This is the moving block of a 30 mm slide. Origin: midway between the two guide rods, at their height, on the block's front face; y runs rearward.

- Two ball bushes, 19 x 55 mm, lie along y at x = ±20.5 and must not creep out.
- An 8 mm ball screw runs on the origin's axis. Its nut sits on the rear face: body 14 mm, 12 deep; four M3 screws at x ±5.25, z ±9.1.
- A plate lies on top at z = 13: M3 screws at x ±9, y 6.5 and 34.5; 3 mm pins at (-8, 13.5) and (8, 41.5).
- A sensor flag sits on the left face, x = -33: M3 at y 15 and 25, z 9.5.
- Stop screws with 4.5 mm tips meet the front at (0, -11.5) and the rear at (12, -17), with up to 740 N.
- A fixed shelf lies at z = -27.

It carries 20 N. 300 a year.

Both bushes and the screw must stay parallel, so all three bores go through one solid block of 6061 aluminium, 66 x 55 x 35 mm, as long as the bushes.

The bush bores are 19 mm H7, with 3 mm of wall outside and 3.5 mm above. M3 threads 12.5 mm below each axis, at both ends, take washers that keep the bushes in.

The nut's seat is 14.2 mm, looser than the nut. The nut is tightened where the screw puts it, so it never fights the rods. A 9 mm passage lets the screw run on through the block.

The top threads fall between the bush bores, where the metal is deep enough for them. The flag's threads are only 5 mm deep, to stay out of the left bore.

The block reaches down to z = -22, which gives both stops solid metal and leaves 5 mm over the shelf. At a stop, 740 N on a 4.5 mm tip is 47 MPa, well under the alloy's yield.

The model, in FreeCAD:

```python
"""Carriage. Here z = 0 is the block's underside, 22 mm below the brief's origin; x and y are the brief's."""

import math
import FreeCAD as App
import Part
from FreeCAD import Vector

UP = Vector(0, 0, 1)
LEFT = Vector(-1, 0, 0)
FRONT = Vector(0, -1, 0)
REAR = Vector(0, 1, 0)
SIDES = (-1, 1)
PITCH = {2.5: 0.45, 3: 0.5, 4: 0.7, 5: 0.8, 6: 1}
THREAD_DEPTH = {2.5: 6.5, 3: 8, 4: 10}  # of blind holes
DOWEL_D = 3
DOWEL_L = 10
PRESS_FIT = 0.02
DOWEL_PRESS_D = DOWEL_D - PRESS_FIT
EDGE_BREAK = 0.3
SEAT_PLAY = 0.2
SHELF_FRONT = -86
SLIDE_RANGE = (-2.5, 27.5)  # between the hard stops
ROD_X = 20.5
ROD_Z = 136
STOP_OUT = 9
STOP_L = 50
BUSH_D, BUSH_L, BUSH_KEEPER_DROP = 19, 55, 12.5
CARRIAGE_W, CARRIAGE_Z, CARRIAGE_H = 66, 114, 35
CARRIAGE_FRONT = SHELF_FRONT - STOP_OUT + STOP_L - SLIDE_RANGE[0]
SCREW_PASSAGE_D = 9
NUT_SEAT_L = 13
NUT_D = 14
NUT_PCD = 21
NUT_HOLES = [(NUT_PCD / 2 * math.cos(math.radians(a)), NUT_PCD / 2 * math.sin(math.radians(a))) for a in (60, 120, 240, 300)]
HOME_Z = 121.5
FLAG_T = 1
FLAG_SCREWS_Y, FLAG_SCREW_Z, FLAG_THREAD_DEPTH = (15, 25), 24.5, 5
FLAG_Z = HOME_Z - FLAG_T / 2
PLATE_SCREWS = [(side * 9, y) for side in SIDES for y in (-36, -8)]
PLATE_DOWELS = [(-8, -29), (8, -1)]


def drilled(shape, points, face, d, depth):
    """Holes into the face that looks along face."""
    for p in points:
        shape = shape.cut(Part.makeCylinder(d / 2, depth, Vector(*p), face * -1))
    return shape


def tapped(shape, points, face, m, depth=None):
    """Blind threads, with the tap drill running on for two pitches."""
    depth = depth or THREAD_DEPTH[m]
    shape = drilled(shape, points, face, m - PITCH[m], depth + 2 * PITCH[m])
    return drilled(shape, points, face, m, depth)


def dowel_seats(shape, points, face, depth=DOWEL_L / 2):
    return drilled(shape, points, face, DOWEL_PRESS_D, depth)


z = ROD_Z - CARRIAGE_Z
carriage = Part.makeBox(CARRIAGE_W, BUSH_L, CARRIAGE_H, Vector(-CARRIAGE_W / 2, 0, 0))
carriage = carriage.makeChamfer(EDGE_BREAK, carriage.Edges)
carriage = drilled(carriage, [(side * ROD_X, 0, z) for side in SIDES], FRONT, BUSH_D, BUSH_L)  # H7
carriage = drilled(carriage, [(0, BUSH_L, z)], REAR, SCREW_PASSAGE_D, BUSH_L)
carriage = drilled(carriage, [(0, BUSH_L, z)], REAR, NUT_D + SEAT_PLAY, NUT_SEAT_L)  # the nut is tightened where the screw puts it
carriage = tapped(carriage, [(x, BUSH_L, z + dz) for x, dz in NUT_HOLES], REAR, 3)
for y, face in ((0, FRONT), (BUSH_L, REAR)):  # washers keep the bushes in
    carriage = tapped(carriage, [(side * ROD_X, y, z - BUSH_KEEPER_DROP) for side in SIDES], face, 3)
carriage = tapped(carriage, [(x, y - CARRIAGE_FRONT, CARRIAGE_H) for x, y in PLATE_SCREWS], UP, 3)
carriage = dowel_seats(carriage, [(x, y - CARRIAGE_FRONT, CARRIAGE_H) for x, y in PLATE_DOWELS], UP)
carriage = tapped(carriage, [(-CARRIAGE_W / 2, y, FLAG_Z + FLAG_SCREW_Z - CARRIAGE_Z) for y in FLAG_SCREWS_Y], LEFT, 3, FLAG_THREAD_DEPTH)

result = carriage.removeSplitter()
Part.show(result)
```
